- Keeps chips out of the drive in the middle of a three-jaw gripper's top face.
- Datum: the gripper's axis, and its rear face for heights. The head's top is at 57 mm, and a triangular recess in it has its floor at 55.8 mm, with sides 18.7 mm from the axis, midway between the jaws.
- Below it, the drive rises to 55.3 mm and the jaws' inner ends slide at 55.5 mm.
- Along the jaw lines, the jaws' raised shoulders come in to 22.3 mm from the axis. With the jaws open, a slot in each reaches out to 21 mm and should stay covered.
- Three M3 countersunk screws, heads 6 mm wide, 14.75 mm from the axis and midway between the jaws. Their tapped holes are countersunk to 4 mm, which makes room for the heads' cones where they reach below the plate.
- Coolant and hot chips, no load. One per gripper, 400 a year.

It is a flat plate, 1.2 mm thick, so it fills the recess and lies flush with the head. Stainless 304 stands up to coolant and chips without a coating, and a laser cuts the outline without tooling.

The outline is a triangle with its corners cut off. Its long sides lie 18.4 mm from the axis, 0.3 mm inside the recess, which leaves room for a laser-cut edge. Toward the jaws it reaches 21.3 mm: just past the slots of the open jaws, and 1 mm short of their shoulders when closed.

The three holes are 4.4 mm, countersunk at 90° to 6 mm, so the screw heads don't stand proud. The jaws pass 0.3 mm below the plate. It stops chips, but fine dirt and coolant can still get through.

The part in FreeCAD (millimetres):

```python
"""Cover. z = 0 is its underside, 55.8 mm above the gripper's rear face; the screw heads are on top."""

import FreeCAD as App
import Part
from FreeCAD import Vector
from math import cos, radians, sin

PORT_ANGLE = 270
SWITCH_ANGLES = (30, 150)
FLANK_ANGLES = (PORT_ANGLE, *SWITCH_ANGLES)
COVER_T = 1.2
COVER_JAW_R = 21.3
COVER_FLANK_R = 18.4
COVER_SCREW_R = 14.75
COVER_HOLE_D = 4.4
COVER_HEAD_D = 6


def polar(r, angle, across=0):
    """The point r out along a direction, and across to its left."""
    a = radians(angle)
    return r * cos(a) - across * sin(a), r * sin(a) + across * cos(a)


def cover_outline():
    # half the length of a flank, up to where it meets the jaw sides 60 degrees away
    half = (COVER_JAW_R - COVER_FLANK_R * cos(radians(60))) / sin(radians(60))
    points = [Vector(*polar(COVER_FLANK_R, a, side), 0) for a in FLANK_ANGLES for side in (-half, half)]
    return Part.Face(Part.makePolygon(points + points[:1]))


COVER_POINTS = [polar(COVER_SCREW_R, a) for a in FLANK_ANGLES]

cover = cover_outline().extrude(Vector(0, 0, COVER_T))
sink = (COVER_HEAD_D - COVER_HOLE_D) / 2  # depth of the 90 degree countersink
for x, y in COVER_POINTS:
    cover = cover.cut(Part.makeCylinder(COVER_HOLE_D / 2, COVER_T, Vector(x, y, 0)))
    cover = cover.cut(Part.makeCone(COVER_HOLE_D / 2, COVER_HEAD_D / 2, sink, Vector(x, y, COVER_T - sink)))

result = cover
Part.show(result)
```
